This arm holds a video microscope over a die sorter's pick point and slides on a column to focus over 30 mm. From the optical axis, x right and y back, it grips a 42 mm lens barrel, of which 78 mm is free below a shoulder, and carries a camera bracket with M5 threads at x -40 and 8, y 33; together 1.8 kg. The 30 mm column, at x -123, y 203, gets two flanged bushes, 34 mm outside and 7 long below the flange. A 12 mm collar fixed to the column sits between them. Its finger reaches forward to an M12 x 1 focus screw at x -82, y 95 and an 8 mm guide pin at y 113, and a screw in its left side must stay reachable. At the arm's height the pickup head comes to x -27 from y 115 on, and to x -52 from y 166 on. Quantity: 20 a year.

Focus travel sets the depth. Two 7 mm lugs hold the bushes, with 42 mm between them for the 12 mm collar: 42 - 12 = 30. That makes 56 mm, which fits the 78 mm of free barrel, and the lugs themselves are the end stops.

It is milled from solid 6061. A pocket from below makes room for the finger and leaves a 10 mm deck on top. The deck gives the focus screw ten turns, holds the guide pin and takes the bracket's screws from below. The collar enters through an opening at the back, and a 4.5 mm hole in the left wall reaches its screw.

The outline cranks to the left: behind y 124 its right edge is at x -77, 25 mm from the head. The slanted edge before that passes the head's front corner at 21 mm, the smallest gap. In front, a 2 mm slit and two M5 screws, 28 mm apart, clamp the barrel without marking it.

CAD program (CadQuery, mm):

```python
"""Lens arm."""

import cadquery as cq


def grid(us, vs):
    return [(u, v) for u in us for v in vs]


def shifted(points, by):
    return [(u + by[0], v + by[1]) for u, v in points]


PITCH = {2.5: 0.45, 3: 0.5, 4: 0.7, 5: 0.8, 6: 1, 8: 1.25, 10: 1.5}
CORE = {2.5: 2.05, 3: 2.5, 4: 3.3, 5: 4.2, 6: 5, 8: 6.8, 10: 8.5}  # tap drills
CLEAR = {3: 3.4, 4: 4.5, 5: 5.5, 6: 6.6, 8: 9}  # ISO 273 medium
SINK = {3: 6.2, 4: 7.8, 5: 9.2, 6: 10.8, 8: 14}  # counterbores
LEAD_IN = 0.3
PRESS = 0.02  # reamers for pressed m6 dowels are this much under size
CENTRE = [(0, 0)]
PICK = (-40, 12)
COLUMN_AT = (-163, 215)
LENS_ARM_Z, LENS_ARM_T, LENS_DECK, LENS_D = 280, 56, 10, 42
ARM_COLUMN = (COLUMN_AT[0] - PICK[0], COLUMN_AT[1] - PICK[1])
LENS_ARM = [(-15, -34, 2), (35, -34, 2), (35, 45, 6), (-77, 124, 12), (-77, 232, 3), (-153, 232, 3), (-153, 172, 6), (-124, 165, 8), (-118, 81, 6)]
LENS_ARM_POCKET = [(-45, 14, 9), (-22, 26, 9), (24, 26, 7), (24, 44, 7), (-50, 96, 9), (-30, 124), (-30, 188), (-104, 188, 9), (-104, 79, 9)]
LENS_CLAMP_HOLES, SLIT = grid([-27.5], (14, 42)), 2
FOCUS_AT, GUIDE_PIN_AT, FOCUS_RANGE, LUG_T = (41, -108), (41, -90), [-5, 25], 7  # the screw stands between the column and the loaded arm's centre of mass
BUSH_D = 34
GUIDE_PIN_D = 8
FOCUS_COLLAR_T = 12
COLLAR_ROOM = (-27, 60)
FOCUS_COLLAR_Z = LENS_ARM_Z + LUG_T + FOCUS_RANGE[1]
KEEPER_Z = FOCUS_COLLAR_Z + FOCUS_COLLAR_T / 2
FOCUS_THREAD = 12
CAMERA_D = 56
GUSSET_T = 10
GUSSET_FOOT_HOLES = grid((-40, 8), [CAMERA_D / 2 + GUSSET_T / 2])


def drill(plane, points, d, depth):
    """Round cutters from a workplane; a negative depth runs against its normal."""
    return plane.pushPoints(points).circle(d / 2).extrude(depth)


def seat(plane, points, d, depth):
    """An H7 bore with its lead-in."""
    inward = plane.plane.zDir * (1 if depth > 0 else -1)
    cutter = drill(plane, points, d, depth)
    for u, v in points:
        at = plane.plane.toWorldCoords((u, v, 0))
        cutter = cutter.union(cq.Workplane(obj=cq.Solid.makeCone(d / 2 + LEAD_IN, d / 2, LEAD_IN, at, inward)))
    return cutter


def outline(corners):
    """A sketch through corners (u, v) or (u, v, radius)."""
    points = [c[:2] for c in corners]
    sketch = cq.Sketch().polygon(points + points[:1])
    for u, v, radius in [c for c in corners if len(c) == 3]:
        sketch = sketch.reset().vertices(cq.selectors.NearestToPointSelector((u, v, 0))).fillet(radius)
    return sketch.reset()


side, screw = LENS_ARM[1][0], shifted([FOCUS_AT], ARM_COLUMN)
bottom = cq.Workplane("XY")
top = cq.Workplane("XY", origin=(0, 0, LENS_ARM_T))
clamp_side = cq.Workplane("YZ", origin=(side, 0, 0))
clamp_middle = cq.Workplane("YZ")
column_side = cq.Workplane("YZ", origin=(LENS_ARM[5][0], 0, 0))

part = cq.Workplane("XY").placeSketch(outline(LENS_ARM)).extrude(LENS_ARM_T)
part = part.cut(cq.Workplane("XY").placeSketch(outline(LENS_ARM_POCKET)).extrude(LENS_ARM_T - LENS_DECK))
part = part.cut(seat(top, CENTRE, LENS_D, -LENS_ARM_T))
part = part.cut(seat(bottom, [ARM_COLUMN], BUSH_D, LENS_ARM_T))
part = part.cut(drill(top, screw, FOCUS_THREAD, -LENS_DECK))  # M12 x 1
part = part.cut(drill(column_side, [(ARM_COLUMN[1], KEEPER_Z - LENS_ARM_Z)], CLEAR[4], 10))  # way for the keeper screw
part = part.cut(seat(top, shifted([GUIDE_PIN_AT], ARM_COLUMN), GUIDE_PIN_D - PRESS, -LENS_DECK))

room = (
    cq.Workplane("XY")
    .box(COLLAR_ROOM[1] - COLLAR_ROOM[0], 60, LENS_ARM_T - 2 * LUG_T, centered=False)
    .edges("|Y")
    .fillet(6.5)
    .translate((ARM_COLUMN[0] + COLLAR_ROOM[0], ARM_COLUMN[1] - 26, LUG_T))
)
part = part.cut(room)
part = part.cut(drill(top, GUSSET_FOOT_HOLES, CLEAR[5], -LENS_DECK))

# clamp screws: counterbored on one side of the slit, tapped on the other
part = part.cut(drill(clamp_side, LENS_CLAMP_HOLES, CLEAR[5], -side))
part = part.cut(drill(clamp_side, LENS_CLAMP_HOLES, SINK[5], -(side - 15)))
part = part.cut(drill(clamp_middle, LENS_CLAMP_HOLES, CORE[5], -(11.5 + 3 * PITCH[5])))  # drilled three pitches deeper
part = part.cut(drill(clamp_middle, LENS_CLAMP_HOLES, 5, -11.5))
part = part.cut(cq.Workplane("XY").box(SLIT, 40, LENS_ARM_T, centered=False).translate((-SLIT / 2, -40, 0)))

result = part
```
